Design the elastic running surface of a vehicle's drive wheel. It rolls on a flat rail in a cleanroom and cushions the rail joints; 400 are needed a year.

Depths count from the front face of the aluminium rim that carries it.

- Rim: 218 mm diameter, 55 mm wide, edges chamfered 1 mm. Five round-bottomed grooves, radius 3 mm and 1 mm deep, centred at 9.5, 18.5, 27.5, 36.5 and 45.5 mm, with a straight knurl on three lands between them.
- The rim's side faces are already anodised and must not be marked.
- Outside diameter 250 mm, run-out to the rim's bore 0.1 mm.
- Rail 55 mm wide, centred at 27.5 mm; the wheel wanders 3 mm each way.
- Load 5 kN, sinking 1.5 mm at most; 2,000 N of traction.
- 210 rpm without pause in air up to 55 °C.
- No marks on the rail; 10⁹ Ω at most from rim to rail.

Heat picks the material. Rolling at full load loses about 40 W, which I estimate warms the middle by 23 K, to 78 °C. So I choose a low-loss, antistatic NDI polyester polyurethane of 92 to 95 Shore A, good for 80 °C. The 2 K left must be proved on a drum.

It is poured round the primed rim in an open mould, so it fills the grooves and bonds as it cures. The two given diameters leave 16 mm of thickness, which should sink about 1.3 mm.

The running face is 44 mm wide, so with its wander it uses 50 mm of the rail. Its 1.5 mm corner radii leave 41.7 mm flat. At the rim the tread is 52 mm wide; each side slopes in by 4 mm, which gives the bulge room and relieves the bond's edge.

Turning after the cure brings the run-out to 0.1 mm. The sides start 1.5 mm in from the rim's faces, so the tool clears the anodising.

The part in CadQuery (millimetres):

```python
"""Tread."""

import cadquery as cq

WHEEL_D = 250
CORE_D = 218
WIDTH = 55
GROOVES = 5  # shallow round grooves in the bond face key the tread sideways
GROOVE_PITCH = 9
GROOVE_R = 3
GROOVE_DEPTH = 1
GROOVE_Z = [GROOVE_PITCH * ((GROOVES - 1) / 2 - i) - WIDTH / 2 for i in range(GROOVES)]
TREAD_SETBACK = 1.5  # the rim stands proud of the tread on each side
RUNNING_WIDTH = 44
TREAD_EDGE_R = 1.5


def tread_section():
    """Half the tread's section outside the rim, as (radius, z)."""
    side = (WIDTH - RUNNING_WIDTH) / 2
    shoulders = [(WHEEL_D / 2, side - WIDTH), (WHEEL_D / 2, -side)]
    foot = (CORE_D / 2, TREAD_SETBACK - WIDTH)
    return (
        cq.Sketch()
        .polygon([foot, *shoulders, (CORE_D / 2, -TREAD_SETBACK), foot])
        .vertices(">X")
        .fillet(TREAD_EDGE_R)
        .reset()
    )


# The grooves of the bond face, as (radius, z)
groove_centres = [(CORE_D / 2 - GROOVE_DEPTH + GROOVE_R, z) for z in GROOVE_Z]
section = tread_section().push(groove_centres).circle(GROOVE_R).reset().clean()

result = cq.Workplane("XZ").placeSketch(section).revolve(360, (0, 0, 0), (0, 1, 0))
```
